- Closes the end of a transporter's frame at deck level, between two corner posts, and carries the radio receiver.
- Datum: midway between the posts, at the deck surface.
- Posts: inner faces at ±1,660 mm, each 120 mm deep along the vehicle. The deck plate starts at their back faces.
- A removable front panel ends 150 mm below the deck; leave a gap above it for a lead.
- Receiver: 270 x 90 mm, on the outer face, held by M5 screws at 425 and 665 mm to one side, 50 mm below the deck.
- Load: a person stepping on its middle, 1.5 kN.
- Eight a year, for use indoors.

A person's weight at the middle of a 3,320 span asks for stiffness more than strength, and a closed section gives that with two saw cuts. I take hollow section in S355, 120 deep to match the posts and 100 high. That height backs the 90 mm receiver and leaves 50 above the front panel for its lead.

With a 5 mm wall the second moment is 3.2 million mm⁴. Held only at its ends, the band sags 1.7 mm under 1.5 kN and sees about 20 MPa; welded to the posts it moves less.

The same wall holds the receiver's two M5 threads, about six turns each, so no nuts are needed inside a tube that nobody can reach into. They are the only machining.

The model, in build123d:

```python
"""End band. It runs along z from one post's inner face, so the brief's datum is at x = -50, z = 1660; -x is up, and -y is the outer face."""

from build123d import *

WIDTH = 3600
CORNER_W = 140
CORNER_DEPTH = 120
BAND_H = 100
BAND_WALL = 5
CORNER_X = WIDTH / 2 - CORNER_W
RECEIVER_X = 545
RECEIVER_SCREWS = 120
CUT = Mode.SUBTRACT


def boss(d, z0, z1, spots=((0, 0),), on=Plane.XY, mode=Mode.ADD):
    with Locations(*[on.location * Pos(x, y, (z0 + z1) / 2) for x, y in spots]):
        Cylinder(d / 2, abs(z1 - z0), mode=mode)


def hole(d, z0, z1, spots=((0, 0),), on=Plane.XY):
    boss(d, z0, z1, spots, on, CUT)


def slab(w, h, z0, z1, r=0, at=(0, 0), on=Plane.XY, mode=Mode.ADD):
    with BuildSketch(on.offset(z0)) as outline:
        with Locations(at):
            RectangleRounded(w, h, r) if r else Rectangle(w, h)
    extrude(outline.sketch, z1 - z0, dir=on.z_dir, mode=mode)


def hollow_section(w, h, wall, length):
    slab(w, h, 0, length, 2 * wall)
    slab(w - 2 * wall, h - 2 * wall, 0, length, wall, mode=CUT)


ALONG = Plane.XZ
BAND_HOLES = [(0, CORNER_X + RECEIVER_X + x) for x in (-RECEIVER_SCREWS, RECEIVER_SCREWS)]

with BuildPart() as band:
    hollow_section(BAND_H, CORNER_DEPTH, BAND_WALL, 2 * CORNER_X)
    hole(5, 0, CORNER_DEPTH / 2, BAND_HOLES, ALONG)

result = band.part
```
